A rotationally moulded HDPE spray tank has a filling hole of 134 × 182 mm, with 15 mm corners, in a flat of about 172 × 220 mm. This part gives the hole a rim on which a hinged lid can seal. The datum is the hole's middle on the tank's top, z up. A strainer basket with a flange of 151 × 199 × 2 mm rests inside. The lid carries a soft seal 6 mm wide, centred on a rectangle of 165 × 213 mm, whose underside must meet the rim at z 27; the lid's skirt is 171 × 219 mm inside. Gaps in the skirt let the collar's hinge and catch through: on the hinge's side from y ±23 to the lid's ears, up to z 30, and opposite one 31 mm wide in the middle, up to z 28. The hinge's 4 mm pin lies across at x 94, z 24, through lid ears whose inner faces are at y ±30.6. Opposite, a 30 mm wide hook pulls up at x −85, z 24. The seal pushes with about 40 N. Crop chemicals splash on it. 400 a year.

The part must join the tank for good and resist the same chemicals, so it is HDPE too and can be hot-plate welded. Moulding gives the flat rim that the tank's own process cannot.

The foot is a ring about 13 mm wide round the hole, which serves as weld face below and as ledge for the strainer above. From it a 3 mm wall rises to z 27.

At the top, a lip reaches 3.5 mm outward. Without it the rim would meet only 0.5 mm of the seal's width; with it, 4 mm. The lip still passes inside the lid's skirt.

Two lugs, 4.5 mm thick, carry the hinge's pin in 3.9 mm holes that grip it. Opposite, a keeper 29 mm wide reaches 3 mm past the lip for the hook, with its lower edge bevelled.

The mould parts at the lip and is gated at a lug's tip, away from the sealing face. The pin holes are drilled in a jig.

CAD program (build123d, mm):

```python
"""Filler collar."""

import math
from build123d import *

PITCH = {3: 0.5, 4: 0.7, 5: 0.8, 6: 1, 8: 1.25}
FILLER_L, FILLER_W, FILLER_R = 134, 182, 15
COLLAR_L, COLLAR_W, COLLAR_R, COLLAR_H, COLLAR_WALL, COLLAR_LIP = 160, 208, 22, 27, 3, 3.5
LID_PIN_X = 94
LID_PIN_Z = 24
LID_PIN_D = 4
LID_LUG_Y = 28
LID_LUG_T = 4.5
LID_LUG_TIP = LID_PIN_X + 5
LATCH_W = 30
KEEPER_X = -86.5
BOTH = (-1, 1)


def tan(degrees):
    return math.tan(math.radians(degrees))


def tray(length, width, radius, z0, z1, draft):
    """A rounded block from z0 to z1 that narrows by the draft on its way."""
    less = abs(z1 - z0) * tan(draft)
    with BuildPart() as block:
        for z, inset in ((z0, 0), (z1, less)):
            with BuildSketch(Plane.XY.offset(z)):
                RectangleRounded(length - 2 * inset, width - 2 * inset, radius - inset)
        loft(ruled=True)
    return block.part


def rod(at, along, diameter, length):
    """A cylinder from a point along a direction: the room of a drilled hole."""
    return Solid.make_cylinder(diameter / 2, length, Plane(at, z_dir=along))


def drilled(holes):
    """The room of holes given as (at, along, diameter, depth); a fifth word, "tap" or "blind tap", makes it a thread."""
    cores = [rod(at, along, d - PITCH[d], depth + 3 * PITCH[d]) for at, along, d, depth, *word in holes if word == ["blind tap"]]
    return [rod(*hole[:4]) for hole in holes] + cores


def collar_rooms():
    return [tray(COLLAR_L - 2 * COLLAR_WALL, COLLAR_W - 2 * COLLAR_WALL, COLLAR_R - COLLAR_WALL, COLLAR_H, COLLAR_WALL, 1), tray(FILLER_L, FILLER_W, FILLER_R, COLLAR_WALL, 0, 1)]


def collar_moulding():
    neck = COLLAR_H - COLLAR_WALL
    with BuildPart() as lug:
        for y in (-LID_LUG_T / 2, LID_LUG_T / 2):
            with BuildSketch(Plane.XZ.offset(y)):
                Polygon((COLLAR_L / 2 - 2, 8), (LID_PIN_X + 3, LID_PIN_Z - 4.5), (LID_LUG_TIP - 0.1, LID_PIN_Z - 1), (LID_LUG_TIP, COLLAR_H),
                        (LID_PIN_X + 2, LID_PIN_Z + 5), (LID_PIN_X - 2, LID_PIN_Z + 5), (LID_PIN_X - 5, COLLAR_H), (COLLAR_L / 2 - 2, COLLAR_H), align=None)
        loft(ruled=True)
        draft(lug.faces().filter_by(Axis.Y), Plane.XY.offset(COLLAR_H).reverse(), 0.7)
    with BuildPart() as keeper:
        with Locations((KEEPER_X + 4, 0)):
            add(tray(8, LATCH_W - 1, 1, COLLAR_H, neck, 1))
        split(bisect_by=Plane((KEEPER_X + 1, 0, neck), z_dir=(1, 0, 1.2)))
    with BuildPart() as collar:
        add(tray(COLLAR_L, COLLAR_W, COLLAR_R, neck, 0, 1))
        add(tray(COLLAR_L + 2 * COLLAR_LIP, COLLAR_W + 2 * COLLAR_LIP, COLLAR_R + COLLAR_LIP, COLLAR_H, neck, 1))
        with Locations(*[(0, sy * LID_LUG_Y) for sy in BOTH]):
            add(lug.part)
        add(keeper.part)
        add(collar_rooms(), mode=Mode.SUBTRACT)
    return collar.part


def collar_holes():
    return [((LID_PIN_X, sy * (LID_LUG_Y + 2.5), LID_PIN_Z), (0, -sy, 0), LID_PIN_D - 0.1, 7) for sy in BOTH]


with BuildPart() as collar:
    add(collar_moulding())
    add(drilled(collar_holes()), mode=Mode.SUBTRACT)

result = collar.part
```
